A keyed pinion sits on a motor shaft and must not creep off. An M6 cap screw in the shaft's end holds it through the washer that you are to design.

The washer lies in a round recess in the pinion's end, 29 mm across. The recess floor is the datum. The pinion's bore is 22 mm, with a keyway that reaches 13.8 mm from the axis. The shaft ends 1 mm below the floor. A fixed wall faces the pinion 12 mm above the floor, and the screw's head is 10 mm across and 6 mm high.

The teeth are straight, so there is no steady thrust, only vibration and reversals. The screw is set with threadlocker. It all runs in grease. We build 400 robots a year with one of these in each.

With no thrust to carry, this is a plain disc, laser cut from S235 sheet, tumbled to take off the burr and zinc plated.

The outside is 28 mm. That leaves 0.5 mm all round in the recess and gives a 3 mm wide seat beyond the 22 mm bore. The hole is 6.6 mm, the normal clearance for M6.

Thickness is 3 mm. Washer and head then stand 9 mm above the recess floor, 3 mm short of the fixed wall. The weak point is bending: the washer bridges a 22 mm bore, and the full preload of a high-strength M6 would dish it toward the shaft. So the screw is tightened lightly and the threadlocker keeps it there.

CAD program (OpenSCAD, mm):

```openscad
// J1 pinion washer.

$fn = 96;

CLEAR = 6.6;  // clearance hole for the M6 end screw
outside = 28;
bore = CLEAR;
thickness = 3;
eps = 0.01;

difference() {
    cylinder(d = outside, h = thickness);
    translate([0, 0, -eps])
        cylinder(d = bore, h = thickness + 2 * eps);
}
```
